This is the floor of a swing lamp's housing. It holds the lower pivot bush and the swing stops. Distances are from the wall and the centre line, heights from the shell's lower rim.

The shell's inside is 46 mm either side of centre to 12.5 mm out, then a half round of 46 mm radius. The plate rests on a bracket foot whose top is at 2 mm. The bracket's bend reaches 5 mm out. Two M4 screws come up through the foot at 14 mm out, 15 mm either side.

The pivot axis is 39 mm out. The leg on it, 13.0 mm over its paint, belongs to a welded frame and can only enter from the back. Its bush (19.07 mm seat, 22 mm flange resting at 6 mm) is then lowered over it and is pushed toward the wall with up to 160 N and down with about 120 N.

A 5 mm cross pin in the leg, 35 mm long and centred at 10.7 mm, points at the wall at rest. Two 6 mm posts must stop it at 70° each way, with up to about 450 N on a post. 300 a year.

The leg's way in decides the shape: a keyhole. A 13.4 mm slot from the back lets the painted leg through to a 19.15 mm hole. The bush drops into that hole and cannot follow the leg out, because the slot is narrower than the bush.

The plate is 4 mm S355, which fills the height between foot and flange. It is laser cut, with the seats reamed, and welded into the shell with a 0.1 mm gap. Its back edge stops 7 mm from the wall, 2 mm clear of the bracket's bend.

The pin meets a post at 70° when the post stands (2.5 + 3) / cos 70° = 16.1 mm from the axis. The post holes are 5.95 mm for a press fit. With 450 N acting 6.7 mm above mid-plate, the hole's edge sees about 205 MPa, against a yield of 355. The M4 threads get nearly six pitches.

The model, in CadQuery:

```python
"""Bottom plate. x counts from the wall, y from the centre line; z = 0 is the plate's underside, 2 mm above the shell's lower rim."""

from math import cos, radians
import cadquery as cq

HOUSING_DEPTH = 60
SHELL_T = 1.5
HOUSING_W, WALL_GAP = 95, 1  # the shell's back edge stands clear of the wall
NOSE_X = HOUSING_DEPTH - HOUSING_W / 2
AXIS_X = 39
PLATE_T, WELD_GAP = 4, 0.1
SCREW_X = 14
SCREW_Y = 15
KEYHOLE_D = 19.15
KEYHOLE_W = 13.4
SWING = 70  # each way
PIN_D = 5
POST_D = 6
POST_HOLE = 5.95
POST_Y = (PIN_D + POST_D) / 2 / cos(radians(SWING))
SCREW_SPOTS = [(SCREW_X, side * SCREW_Y) for side in (-1, 1)]
POST_SPOTS = [(AXIS_X, side * POST_Y) for side in (-1, 1)]
PLATE_INSET = SHELL_T + WELD_GAP
NOTCH_L = 7  # the plate stops short of the bracket's bend and the wall screws' heads


def d_plan(inset, back=WALL_GAP):
    """The housing's D-shaped plan."""
    r = HOUSING_W / 2 - inset
    return (
        cq.Workplane("XY")
        .moveTo(NOSE_X, r)
        .lineTo(back, r)
        .lineTo(back, -r)
        .lineTo(NOSE_X, -r)
        .threePointArc((NOSE_X + r, 0), (NOSE_X, r))
        .close()
    )


def keyhole(d):
    """A hole on the pivot's axis, with a slot to the back for the lower leg."""
    return (
        cq.Workplane("XY")
        .rect(AXIS_X, KEYHOLE_W, centered=(False, True))
        .extrude(PLATE_T)
        .moveTo(AXIS_X, 0)
        .circle(d / 2)
        .extrude(PLATE_T)
    )


plate = (
    d_plan(PLATE_INSET, NOTCH_L)
    .extrude(PLATE_T)
    .cut(keyhole(KEYHOLE_D))
    .faces(">Z")
    .workplane(origin=(0, 0, PLATE_T))
    .pushPoints(POST_SPOTS)
    .hole(POST_HOLE)
    .pushPoints(SCREW_SPOTS)
    .hole(4)  # M4
)

result = plate
```
